Design the plate that joins a touch-screen head to the slanted top of a robot's hollow steel mast. The datum lies on the head's flat back, straight behind the middle of its face, y up along it. The back's own middle is at y 6.5, as it reaches further up than the face. The head leans back 18°.

- Mast: 1.5 mm sheet steel, inner sides at x ±78.5. Its slanted opening runs from y -129 to 65, and the plate is welded into it.
- Head back: 4 mm plastic, with 5.5 mm holes at x ±68, y -108 and 56. Large washers lie inside it.
- The head is fitted while its front is off. By then the plate's other side lies inside the closed mast.
- Leads pass through an opening of 60 x 36, centred at y -90.
- The moulding has a small sprue mark at the datum.
- Someone pushes the head's face, at y 113 and 52 in front of its back, level toward the tail with 200 N.
- 300 robots a year, one plate each.

The plate is welded into sheet steel, so it is DC01, 2 mm thick, laser cut and left flat. At 157 x 194 with R3 corners it fills the mast's slanted top, and so closes the box there.

Four 5 mm holes take flush M5 clinch studs. The head hangs on the studs, and its nuts go on from inside the open head, so nobody has to hold a screw inside the mast.

The head wants to tip over the plate's top edge. With the lean, the push passes 48 x cos 18° + 52 x sin 18° = 62 mm above that edge. The lower studs, 173 mm below it, hold the head with 200 x 62 / 173 = 72 N between them.

The cable way is 60 x 36 with R8 corners, in line with the head's opening. The leads would chafe on sharp laser-cut edges, so these are broken by 0.3 mm on both faces before the plate is welded in. A 10 mm hole at the datum clears the sprue mark, so the head lies flat.

The part in CadQuery (millimetres):

```python
"""Neck plate, drawn leaning in its place in the robot. The origin is on the floor between the drive wheels, and the nose points to -Y.
The brief's datum is at (0, -399.5, 1063.9)."""

import math
import cadquery as cq

TILT = 18  # of the head, back from upright
GAP = 0.5  # from the head's lower rim down to the plate's lower edge
MAST_W = 160
MAST_T, NECK_T = 1.5, 2
EDGE_BREAK = 0.3  # round the cable way
HEAD_H = 256
HEAD_D = 52
HEAD_AT = cq.Location((0, -449, 1080), (90 - TILT, 0, 0))
DRAFT = 1
BACK_D = 8
PARTING = BACK_D - HEAD_D
RIM_GROW = -PARTING * math.tan(math.radians(DRAFT))
NECK_TOP, NECK_SCREWS, NECK_WAY, NECK_WAY_Y = 65, [(x, y) for x in (-68, 68) for y in (-108, 56)], (60, 36), -90

NECK_BOTTOM = -HEAD_H / 2 - RIM_GROW - GAP

back = HEAD_AT * cq.Location((0, 0, -HEAD_D))
way = (
    cq.Workplane("XY")
    .moveTo(0, NECK_WAY_Y)
    .rect(*NECK_WAY)
    .extrude(-NECK_T)
    .edges("|Z")
    .fillet(8)
)
# the cable way's, on both faces
rims = cq.selectors.BoxSelector(
    (-NECK_WAY[0] / 2 - 1, NECK_WAY_Y - NECK_WAY[1] / 2 - 1, -NECK_T - 1),
    (NECK_WAY[0] / 2 + 1, NECK_WAY_Y + NECK_WAY[1] / 2 + 1, 1),
    boundingbox=True,
)
neck = (
    cq.Workplane("XY")
    .moveTo(0, (NECK_TOP + NECK_BOTTOM) / 2)
    .rect(MAST_W - 2 * MAST_T, NECK_TOP - NECK_BOTTOM)
    .extrude(-NECK_T)
    .edges("|Z")
    .fillet(3)
    .cut(way)
    .faces("|Z")
    .edges(rims)
    .chamfer(EDGE_BREAK)  # so that the leads don't chafe
    .copyWorkplane(cq.Workplane("XY"))
    .pushPoints(NECK_SCREWS)
    .hole(5, NECK_T)  # flush M5 clinch studs
    .pushPoints([(0, 0)])
    .hole(10, NECK_T)  # clears the head's sprue mark
)

result = cq.Workplane(obj=neck.val().moved(back))
```
